Inside each of a robot arm's two largest joints, a closed cap covers a power board that loses 6.6 W, and this part must carry that heat to the cast housing with a rise of no more than 40 K. Measured from the joint's axis and up from the housing's flat shelf, the transistors lie in two rows, each 20 mm long and 6 mm wide, centred 31.5 and 43.5 mm out, with their tops at 45.7 mm; soft pads of 6 W/mK, pressed to 1.5 mm, lie on them, and a motor plug's pins stand up between the rows. The board ends at a radius of 51 mm, the shelf is flat to 67.5 mm and can be tapped, and the cap begins 70 mm up. 1,200 are needed a year.

The heat has to go up, over the board's edge and down to the shelf, so the part is a bracket of constant section. That suits an extruded profile in 6063, sawn to 28 mm, with only two holes to drill.

The metal is 4 mm thick. Over a path of about 67 mm it adds 0.067/(200 × 0.028 × 0.004) × 6.6 = 20 K. The two pads add 7 K, which leaves 13 K for the joint under the foot. That is screwed down on thermal paste: 0.1 mm of 1 W/mK over the foot's 346 mm² adds 0.0001/(1 × 0.000346) × 6.6 = 2 K, so the whole rise is 29 K.

Two ribs, 6 mm wide and 1.5 mm high, press on the pads. The valley between them clears the plug's pins. The leg passes the board with a 1.5 mm gap. The foot is 13 mm long and takes two M3 screws, 16 mm apart; its outer corners lie at a radius of 67 mm, still on the flat shelf.

CAD program (build123d, mm):

```python
"""Heat bridge. With its pads it leads heat to the casting: the 6.6 W that the power stage loses at rated torque warm the transistors' tops to 29 K above the housing."""

import math
from types import SimpleNamespace as Sizes
from build123d import *

PLATE = 1.5  # the pressure plate
RESILIENT = 1  # the resilient plate, a wave spring, as clamped
FACING = 0.5  # the friction washer on each face of the brake disc
DISC_DEPTH = RESILIENT + FACING  # from the shelf down to the disc
SLIDE_AT, SLIDE_LIFT = 2, 2  # the sliding plate with the brake released, and how far the springs lift it
CATCH_GAP = 0.5
ARM_GAP, LUG_GAP = 1.5, 0.3  # of the lever's arms: to the guide pins' heads as these orbit, and to the pivot's lugs
LEVER_T = 1
GUIDE_HEAD = 1.2
CARRIER_T, BOARD_T = 2, 1.6
MOTOR_HEAD_PLUG = 232  # degrees
STRANDS = {"power": (140, 12), "bus": (220, -13), "camera": (-8, None), "wrist": (290, 12)}
SOLENOID = Sizes(r=6, thread=6, pitch=0.5, neck=4, stands=1, rod=1.25, tail=4, hexagon=(10, 2.5))
SHORT_STROKE = Sizes(name="Solenoid", length=11.5, reach=8, stroke=0.6, grams=(8, 2), rating="15 N held at 1.2 W, 14 N at 0.4 mm on a 12 W pulse")
LONG_STROKE = Sizes(name="Long solenoid", length=18, reach=9, stroke=4, grams=(11, 3), rating="conical pole, 4 N held at 1.2 W, 1.2 N at 4 mm on a 12 W pulse")
HEAVY = Sizes(name="Heavy", strands=("power", "bus", "wrist"), shaft=17, bore=14.25, clip=(16.15, 1.5), tube=13, tube_wall=2, columns=47, board=51, board_hole=16, flat=38, spacers=(8, 12), lead=(37.5, 2.2), mouth=19,
              t=3, disc_t=2, tab=2.5, pin=4, spring=(6, 8), plate=35, plate_screws=[(36.5, a) for a in (0, 115, 245)], dowels=(39.5, 26), tube_bearing=("6705", 16), bundle=3.8, core=2.7, plug=7,
              ratchet=(2, 1, 1, 540), bridge=8.5, pivot=32, coil=LONG_STROKE, motor_plug=(21, 18), margin=4.5)
LIGHT = Sizes(name="Light", strands=("power", "bus"), shaft=11, bore=9, clip=(10.5, 1.2), tube=8, tube_wall=1.5, columns=34, board=38, board_hole=11, flat=27, spacers=(6, 6), lead=(29.2, 1.3), mouth=14.5,
              t=2, disc_t=1.5, tab=1.5, pin=3, spring=(6, 6.4), plate=27, plate_screws=[], dowels=(28.6, 22), tube_bearing=("6702", 10.5), bundle=3.3, core=1.6, plug=7.7,
              ratchet=(1.5, 0.5, 0.6, 215), bridge=7.5, pivot=-29.5, coil=SHORT_STROKE, motor_plug=(12, 9), margin=2.3)
for k in (HEAVY, LIGHT):
    k.catch, k.guides, k.disc = k.shaft + 6, k.shaft + 6.5, k.shaft + 14.5
    k.head_r = k.pin / 2 + 1  # of a guide pin
    k.arms = k.guides + k.head_r + ARM_GAP
    k.lugs = k.arms - LUG_GAP - PLATE  # they stand between the arms
    k.solenoid, k.ring = k.shaft + 12, k.shaft + 5
    k.ledge = DISC_DEPTH + k.disc_t + FACING  # depth of the brake's seat
    k.journal = k.tube - 0.5  # both ends of the centre tube
    k.nose = SLIDE_AT + k.t  # where the lever bears on the sliding plate
    k.pivot_at, k.lever_top = k.nose + 3, k.nose + k.bridge
    k.ratchet_at = k.nose + SLIDE_LIFT + GUIDE_HEAD + CATCH_GAP
    k.ratchet_t, k.lining, k.cone, k.clamp = k.ratchet
    k.clip_at = k.ratchet_at + k.ratchet_t + k.lining + k.cone
    k.carrier_at = k.lever_top + k.coil.reach - SOLENOID.stands - CARRIER_T
    k.spring_d = k.pin + 1.3
    k.axle = 2 * (k.arms + LEVER_T) + 1
    k.control_at = k.carrier_at + CARRIER_T + k.spacers[0]
    k.power_at = k.control_at + BOARD_T + k.spacers[1]
    k.comb_at = round(k.control_at + 0.5)  # top of the cable comb's post, which stands on the columns' circle toward the branch
    # Mouths of the power board's sockets: (x, y, the way they face).
    k.sockets = {f"{strand} tube": (k.mouth * math.cos(math.radians(a)), k.mouth * math.sin(math.radians(a)), a - 180) for strand, (a, _) in STRANDS.items() if strand in k.strands}
    k.sockets |= {f"{strand} window": (k.flat - 4, STRANDS[strand][1], 0) for strand in ("power", "bus")}
    k.micro_fits = ["wrist tube"] if k is HEAVY else ["power tube", "power window"]
    # The same for the control board.
    k.plugs = {"motor head": ((k.board - 6) * math.cos(math.radians(MOTOR_HEAD_PLUG)), (k.board - 6) * math.sin(math.radians(MOTOR_HEAD_PLUG)), MOTOR_HEAD_PLUG),
               "output head": (k.flat - 4 - 3 * (k is HEAVY), 8, 0), "solenoid": (-k.solenoid, 12, -90), "thermistor": (0, k.lead[0] - 10 - (k is HEAVY), 90)}
HEAT_BRIDGE = Sizes(wide=28, t=4, gap=1.5, foot=13, rib=1.5, screws=(8, 9))  # from the power stage to the large housing's shelf; screws are (aside, along the foot)
HEAT_PAD = Sizes(long=20, wide=6, t=2, fitted=1.5, rows=6, fet=1)  # one on each row of transistors, which lie that far from the motor's pins and stand that high
CLEAR = {2: 2.4, 2.5: 2.9, 3: 3.4, 4: 4.5, 5: 5.5, 6: 6.6, 10: 11}
POINT = 0.3  # a twist drill's point, over its diameter


def bevelled(points):
    """An outline of (r, z) corners; a third number chamfers that corner."""
    out = []
    for before, p, after in zip(points[-1:] + points[:-1], points, points[1:] + points[:1]):
        if len(p) == 2:
            out.append(p)
            continue
        for q in (before, after):
            t = p[2] / math.dist(p[:2], q[:2])
            out.append((p[0] + (q[0] - p[0]) * t, p[1] + (q[1] - p[1]) * t))
    return out


def turned(points):
    return Solid.revolve(Face(Wire.make_polygon([(r, 0, z) for r, z in bevelled(points)])), 360, Axis.Z)


DOWN = (0, 0, -1)


def drilled(at, along, d, depth, blind=False, **more):
    """A hole from at along a way: depth is that of its full diameter."""
    return Sizes(**{"at": tuple(at), "along": tuple(along), "d": d, "depth": depth, "blind": blind, "tap": 0, "counterbore": None, "countersink": 0, "ream": 0} | more)


def hole_shape(h):
    point = POINT * h.d if h.blind else 0
    wide = (h.tap or h.ream or h.d) / 2
    mouth = [(wide, -0.1)]
    if h.counterbore:
        mouth = [(h.counterbore[0] / 2, -0.1), (h.counterbore[0] / 2, h.counterbore[1]), (wide, h.counterbore[1])]
    if h.countersink:
        mouth = [(h.countersink / 2 + 1, -1), (wide, h.countersink / 2 - wide)]
    end = h.depth + (0 if h.blind else 0.1)
    bottom = [(wide, h.thread), (h.d / 2, h.thread), (h.d / 2, end)] if h.blind and wide > h.d / 2 else [(wide, end)]
    return Plane(h.at, z_dir=h.along) * turned([(0, mouth[0][1]), *mouth, *bottom, (0, end + point)])


def drill(holes):
    """Cuts the holes into the piece that is being built."""
    add([hole_shape(h) for h in holes], mode=Mode.SUBTRACT)


def heat_bridge_screws():
    aside, along = HEAT_BRIDGE.screws
    return [(side * aside, HEAVY.board + HEAT_BRIDGE.gap + along) for side in (1, -1)]


def heat_pad_rows():
    return [HEAVY.lead[0] + side * HEAT_PAD.rows for side in (-1, 1)]


HEAT_RIB_AT = HEAVY.power_at + BOARD_T + HEAT_PAD.fet + HEAT_PAD.fitted


def heat_bridge_section():
    """In y and z: a foot on the shelf, a leg past the boards, and an arm with a rib over each row of transistors; the motor's pins stand between the ribs."""
    b, half = HEAT_BRIDGE, HEAT_PAD.wide / 2
    leg, arm, (inner, outer) = HEAVY.board + b.gap, HEAT_RIB_AT + b.rib, heat_pad_rows()
    return bevelled([(leg, 0), (leg + b.foot, 0), (leg + b.foot, b.t), (leg + b.t, b.t, 1), (leg + b.t, arm + b.t, 2), (inner - half, arm + b.t), (inner - half, HEAT_RIB_AT), (inner + half, HEAT_RIB_AT),
                     (inner + half, arm), (outer - half, arm), (outer - half, HEAT_RIB_AT), (outer + half, HEAT_RIB_AT), (outer + half, arm), (leg, arm, 1)])


def heat_bridge_holes():
    return [drilled((x, y, HEAT_BRIDGE.t), DOWN, CLEAR[3], HEAT_BRIDGE.t) for x, y in heat_bridge_screws()]


with BuildPart() as bridge:
    with BuildSketch(Plane.YZ):
        Polygon(*heat_bridge_section(), align=None)
    extrude(amount=HEAT_BRIDGE.wide / 2, both=True)
    drill(heat_bridge_holes())

result = bridge.part
```
